A paddock stand rests its steel handle on the floor at two points, and this pad goes between steel and floor at each. The handle there is a straight tube, 32 mm across with a 2 mm wall, whose axis runs 19 to 20 mm above the floor for a straight length of 85 mm. A 6 mm hole in the tube's underside is available to hold the pad. Each pad carries about 210 N for hours, and is dragged sideways when the stand is moved. It meets oil, rain and rough concrete, and must go on by hand after painting. The yearly need is 20,000.

The pad has to grip by itself and stretch over a painted tube, so I mould it in TPU as a C-shaped clip. It wraps 260 degrees of the tube and is open at the top. Its bore is 30 mm, 2 mm under the tube, so it stays sprung tight. The wall is 4 mm, which keeps the steel off the floor, and the length is 28 mm.

Friction alone might let it creep round or along the tube when dragged. A 6 mm pip inside the bottom therefore buttons into the hole, with a 7.2 mm barb behind the tube's wall. The pip's neck stands 2.5 mm out of the bore for a 2 mm wall. The barb tapers to 4.5 mm so that it finds the hole. Both ends have 1 degree of draft from the middle, for a mould that draws along the tube.

The part in CadQuery (millimetres):

```python
"""Floor pad."""

from math import cos, radians, sin
import cadquery as cq

TUBE_D = 32
DRAFT = 1  # degrees
PAD_T = 3  # as drawn outside the tube; sprung open on it, the pad stands 1 further out
PAD_L = 28
PAD_WRAP = 260  # degrees
PAD_GRIP = 2  # its bore is so much under the tube
PIP_D, PIP_L, BARB_D, BARB_TIP_D, BARB_L = 6, 3.5, 7.2, 4.5, 3.5  # buttons into a hole under the handle

x, y = TUBE_D * sin(radians(PAD_WRAP / 2)), -TUBE_D * cos(radians(PAD_WRAP / 2))
section = (
    cq.Sketch()
    .circle(TUBE_D / 2 + PAD_T)
    .circle((TUBE_D - PAD_GRIP) / 2, mode="s")
    .polygon([(0, 0), (x, y), (-x, y), (0, 0)], mode="s")  # mouth
    .clean()
    .vertices(">Y")
    .fillet(PAD_T / 3)
)
pad = (
    cq.Workplane("XY")
    .placeSketch(section)
    .extrude(PAD_L / 2, taper=DRAFT)
    .mirror("XY", union=True)
)
pip = (
    cq.Workplane("XY", origin=(0, -TUBE_D / 2, 0))
    .polyline([
        (0, 0),
        (PIP_D / 2, 0),
        (PIP_D / 2, PIP_L),
        (BARB_D / 2, PIP_L),
        (BARB_TIP_D / 2, PIP_L + BARB_L),
        (0, PIP_L + BARB_L),
    ])
    .close()
    .revolve(360, (0, 0, 0), (0, 1, 0))
)

result = pad.union(pip)
```
